In each pole of a transformer terminal, one conductor joins the customer's wire, a push-on connector and the winding lead. The datum is the clamp screw's axis at the conductor's underside; +y faces the installer, z is up.

- Clamp: a steel cage with a 3.2 mm wide window, y = ±3, pulls the wire up against the conductor while an M3 screw pushes down on it.
- Push-on: a standard 6.3 × 0.8 mm tab, reached from above, centred at x = −0.8, y = −9.7. A housing rib at y below −10.5, z = −1.65 to 2.25, can anchor it.
- Lead: bare copper of 1.32, 1.7 or 1.8 mm rises into a bay, z = −7.3 to −18.5, for hand soldering. One pole takes two leads, of 1.32 and 1.8 mm. From y = 3.1 forward a boss fills the bay down to z = −9.3; below that it is open to the front.
- A 1.1 mm passage at y = −4.5 joins clamp and bay.
- The room is x = ±3.3; a post fills x below −2.3 at y = ±2.
- 15 A; 60,000 a year.

Three connections in one piece avoid any joint between them. The standard tab fixes the thickness at 0.8 mm, so the whole bar is blanked from one brass strip, folded on a multi-slide and tinned for soldering.

The clamping tongue is 2.8 mm wide, leaving 0.2 mm each side in the cage window. Its 2.24 mm² carries 15 A at 6.7 A/mm². From it a web drops through the passage to the solder bay. The tab is folded from the web's edge, and a 2.5 × 4.2 mm notch in the tab fits over the housing's rib, which takes the push and pull of a connector.

The tail ends in a fork open to the front. Its slot narrows from 2.2 to 1.0 mm, so each of the three wires wedges and holds itself while it is soldered. Where a pole takes two leads, the 1.32 mm wire wedges 1.8 mm deeper than the 1.8 mm one, and they clear each other by 0.2 mm. The tail is 4.2 mm wide and passes the post with 0.2 mm to spare.

The part in build123d (millimetres):

```python
"""Current bar."""

from build123d import *

TAB_W, TAB_T, TAB_LEAD, TAB_HOLE, TAB_HOLE_AT = 6.3, 0.8, 1, 1.7, 4
TAB_R = 0.7
PITCH = 7.5
SEAT = -6
WALL = 1.2
TAB_X = -0.8
TAB_Y = -9.7
CAGE_L = 6
CAGE_PLAY = 0.2
THROAT_W = 3.2
GUIDE = CAGE_L / 2 + CAGE_PLAY
BAR_W, BAR_EDGE, BAR_TIP = THROAT_W - 2 * CAGE_PLAY, 3.2, CAGE_L / 2
WEB_Y, WING_Z, WING_H, TAB_TOP = -4.5, SEAT + WALL, 3, 10.5
KEY_Y, KEY_Z, KEY_L, KEY_H = TAB_Y - TAB_W / 2, WING_Z + WING_H, 2.5, 4.2  # notch that anchors the flat tab
FORK_W, FORK_Z, FORK_TIP, FORK_ROOT = 4.2, -13.5, 10, 5.5
FORK_MOUTH, FORK_THROAT = 2.2, 1  # each size of wire wedges in the slot
NECK_X, NECK_TOP, NECK_FOOT, TAIL_Z = TAB_X + TAB_R + TAB_T / 2, WING_Z + WING_H + 1, WING_Z - 1, -8.5


def bent_section(plane, points, thickness, radius):
    """The edge of a strip bent along a centre line."""
    with BuildSketch(plane) as section:
        with BuildLine():
            FilletPolyline(*points, radius=radius + thickness / 2)
        trace(line_width=thickness)
    return section.sketch


def flat_tab(plane, middle, root, tip):
    """The blade for a 6.3 mm receptacle, with its lead-in and detent hole."""
    with BuildSketch(plane) as blade:
        with Locations((middle, root)):
            Rectangle(TAB_W, tip - root, align=(Align.CENTER, Align.MIN))
        chamfer(blade.vertices().group_by(Axis.Y)[-1], TAB_LEAD)
        with Locations((middle, tip - TAB_HOLE_AT)):
            Circle(TAB_HOLE / 2, mode=Mode.SUBTRACT)
    return blade.sketch


def tongue_outline():
    """The bar from above: clamping tongue and shoulder."""
    return [(-BAR_W / 2, BAR_TIP), (BAR_W / 2, BAR_TIP), (BAR_W / 2, -GUIDE), (BAR_EDGE, -GUIDE)]


def fork_slot():
    return [(FORK_MOUTH / 2, FORK_TIP), (FORK_THROAT / 2, FORK_ROOT), (-FORK_THROAT / 2, FORK_ROOT), (-FORK_MOUTH / 2, FORK_TIP)]


mid = TAB_T / 2
run = [(BAR_TIP, mid), (WEB_Y, mid), (WEB_Y, FORK_Z), (FORK_TIP, FORK_Z)]
spine = bent_section(Plane.YZ.offset(BAR_EDGE), run, TAB_T, TAB_R)
wing = bent_section(Plane.XY.offset(WING_Z), [(BAR_EDGE, WEB_Y), (TAB_X, WEB_Y), (TAB_X, TAB_Y)], TAB_T, TAB_R)
blade = flat_tab(Plane.YZ.offset(TAB_X), TAB_Y, WING_Z, TAB_TOP)
with BuildPart() as bar:
    extrude(spine, BAR_EDGE + FORK_W / 2, dir=(-1, 0, 0))
    # Tongue
    with BuildSketch(Plane.XY.offset(NECK_TOP)):
        Rectangle(PITCH, 2 * PITCH)
        Polygon(*tongue_outline(), (BAR_EDGE, -PITCH), (-BAR_W / 2, -PITCH), align=None, mode=Mode.SUBTRACT)
    extrude(amount=TAB_T - NECK_TOP, mode=Mode.SUBTRACT)
    # Neck, from whose edge the flat tab is folded
    with Locations((NECK_X, WEB_Y, NECK_FOOT)):
        Box(PITCH, 2 * TAB_T, NECK_TOP - NECK_FOOT, align=(Align.MAX, Align.CENTER, Align.MIN), mode=Mode.SUBTRACT)
    # Solder tail, clear of the housing's walls; the lead is laid into its fork from the front
    with Locations((FORK_W / 2, 0, TAIL_Z)):
        Box(PITCH, 2 * FORK_TIP, -FORK_Z, align=(Align.MIN, Align.CENTER, Align.MAX), mode=Mode.SUBTRACT)
    with BuildSketch(Plane.XY.offset(FORK_Z)):
        Polygon(*fork_slot(), align=None)
    extrude(amount=TAB_T, both=True, mode=Mode.SUBTRACT)
    # Flat tab
    extrude(wing, WING_H, dir=(0, 0, 1))
    extrude(blade, mid, both=True)
    with Locations((TAB_X, KEY_Y, KEY_Z)):
        Box(TAB_T, KEY_L, KEY_H, align=(Align.CENTER, Align.MIN, Align.MIN), mode=Mode.SUBTRACT)

result = bar.part
```
